Closes the open side of a hollow robot-arm link that holds a servo, a worm and two leads. Datum: the link's shoulder axis, x along it, y up, z = 0 at mid-width.

- The link's walls end at z = −7.5. They have 1.6 mm screw holes at (20.5, 10.7), (56, −11.2) and (64, 2.5), and a peg at (70, −9.8), 3 mm across and 2 mm high.
- Discs of 14.5 mm radius turn in the same layer as the cover, round (0, 0) and (65, 30.5). Each carries a limb in that layer. The first's neck reaches up to 11.3 mm to either side of its centre line, and swings behind the link from 11.5° to 161.5° off straight down. The second's limb is 29 mm wide, and swings above the link from 2° over −x to 25° over +x.
- The servo is 12 mm wide about z = 0, with its case from x = 29.5 to 52 and y = −2.5 to 20. The cover steadies its side.
- The worm's 6.4 mm journal, along x at y = 14, lies in a slot from x = 72.6 to 75.4 that is open to the cover. Up to 20 N can push it out.
- Nothing beyond z = −11.4.
- Comes off for repairs; 100 a year.

Besides shutting the link, this plate has to hold two things in place: the servo and the worm's journal. Both are held by raised areas on its inner face. It is therefore printed in PLA on its outer face, and needs no support.

The plate is 3.5 mm thick and ends at z = −11. Its outline follows the link but is cut back to 15 mm radius at both joints, 0.5 mm clear of the turning discs. Its ends and top edge also clear the limbs on those discs.

Pads 1.35 mm high come within 0.15 mm of the servo's side. A tongue 4.1 mm high and 6.4 mm wide enters the bearing slot and stops 0.2 mm short of the journal. The journal can turn there but not climb out.

Three counterbored holes, 2 mm deep, sink the screw heads. That leaves 1.5 mm of plate under each head. A hole of 3.3 mm takes the peg and locates the cover before the screws go in.

The part in CadQuery (millimetres):

```python
"""Upper arm cover."""

import cadquery as cq

PUSH = 0.15  # a side, between printed pieces that stand still
RUN = 0.2  # a side, in printed bearings
SLIDE = 0.3  # between printed faces that pass each other
CLEAR_D = 2.3
SINK_D = 4.4
SINK_DEPTH = 2
PEG_D, PEG_H = 3, 2  # locating pegs
SERVO_L, SERVO_W, SERVO_AXIS = 22.5, 12, 6
SERVO_BOTTOM = -15.9
SERVO_TOP = 6.6
POCKET = SERVO_W / 2 + PUSH
MODULE = 1
WHEEL_TEETH, WORM_D = 21, 12  # single start, 4.8 degrees of lead: it locks itself
WORM_DROP = (WHEEL_TEETH * MODULE + WORM_D) / 2
WORM_MID, WORM_END, JOURNAL_D, JOURNAL_L, WORM_FLOAT = 19.6, 27.1, 6.4, 3, 0.1  # along the servo's axis
BLOCK_FROM = WORM_END - WORM_MID + WORM_FLOAT
BLOCK_TO = WORM_END - WORM_MID + JOURNAL_L - WORM_FLOAT
LIMB_R, SIDE, PLATE_T = 14.5, 11, 3.5
INSIDE = SIDE - PLATE_T
ELBOW_X, ELBOW_Y, ELBOW_R, BEND_R = 65, 30.5, 16, 14
WINDOW_R = 2.3
UPPER_WINDOW = [(29, 7.6), (47.8, 7.6), (47.8, -0.8)]  # centres of the corners
LOWER_WINDOW = [(35.2, -7.9), (16.3, -7.9), (16.3, 0.4)]
WALL_T = 2.2
WALL_TO = 1
COVER_SCREWS, COVER_PEG = [(20.5, 10.7), (56, -11.2), (64, 2.5)], (70, -9.8)
COVER_TOP, COVER_GAP, COVER_TIPS = 18, 0.5, [(9.5, LIMB_R), (7.5, 11), (12, 0), (15.3, 0), (15.3, -LIMB_R)]
WORM_Y = ELBOW_Y - WORM_DROP
ELBOW_SERVO_X = ELBOW_X - WORM_MID


def level(z):
    return cq.Workplane("XY", origin=(0, 0, z))


def span(x0, x1, y0, y1, z, height):
    """A block between limits, standing on z."""
    return level(z).center((x0 + x1) / 2, (y0 + y1) / 2).rect(abs(x1 - x0), abs(y1 - y0)).extrude(height)


def triangle(centres, radius, z, height):
    """A window round three corner centres."""
    return level(z).polyline(centres).close().offset2D(radius).extrude(height)


def elbow_servo_pad():
    """The pads that hold the servo by its side. They match those on the link's other plate, and are cut back for that plate's windows; the cover has none."""
    back, under = ELBOW_SERVO_X + SERVO_BOTTOM, WORM_Y + SERVO_AXIS - SERVO_L
    height = INSIDE - POCKET
    return (
        span(back, ELBOW_SERVO_X - PLATE_T, under, under + SERVO_AXIS, -INSIDE, height)
        .cut(triangle(UPPER_WINDOW, WINDOW_R, -INSIDE, height))
        .cut(triangle(LOWER_WINDOW, WINDOW_R, -INSIDE, height))
        .union(span(back, ELBOW_SERVO_X + SERVO_TOP, UPPER_WINDOW[0][1] + WINDOW_R + PUSH, LIMB_R, -INSIDE, height))
    )


rear = ELBOW_X + ELBOW_R
cover = (
    level(-SIDE)
    .polyline([*COVER_TIPS, (rear, -LIMB_R), (rear, WALL_TO), (rear - PLATE_T, COVER_TOP), (ELBOW_X, COVER_TOP), (ELBOW_X, LIMB_R)])
    .close()
    .extrude(PLATE_T)
)
for (x, y), radius in [(COVER_TIPS[-1], WALL_T), ((rear, -LIMB_R), BEND_R), ((rear - PLATE_T, COVER_TOP), 1)]:
    corner = cq.selectors.NearestToPointSelector((x, y, -SIDE + PLATE_T / 2))
    cover = cover.edges("|Z").edges(corner).fillet(radius)

for joint in [(0, 0), (ELBOW_X, ELBOW_Y)]:
    cover = cover.cut(level(-SIDE).moveTo(*joint).circle(LIMB_R + COVER_GAP).extrude(PLATE_T))
cover = cover.cut(span(0, ELBOW_X + 1, LIMB_R, ELBOW_Y, -SIDE, PLATE_T))

cover = cover.union(elbow_servo_pad())

# shuts the worm's bearing
cover = cover.union(
    span(
        ELBOW_X + BLOCK_FROM + SLIDE, ELBOW_X + BLOCK_TO,
        WORM_Y - JOURNAL_D / 2, WORM_Y + JOURNAL_D / 2,
        -INSIDE, INSIDE - JOURNAL_D / 2 - RUN,
    )
)

# the outer face looks down, so its y axis is reversed
outer = cq.Workplane(cq.Plane(origin=(0, 0, -SIDE), xDir=(1, 0, 0), normal=(0, 0, -1)))
cover = (
    cover.copyWorkplane(outer)
    .pushPoints([(x, -y) for x, y in COVER_SCREWS])
    .cboreHole(CLEAR_D, SINK_D, SINK_DEPTH)
)
cover = cover.cut(level(-INSIDE).moveTo(*COVER_PEG).circle(PEG_D / 2 + PUSH).extrude(-(PEG_H + RUN)))

result = cover
```
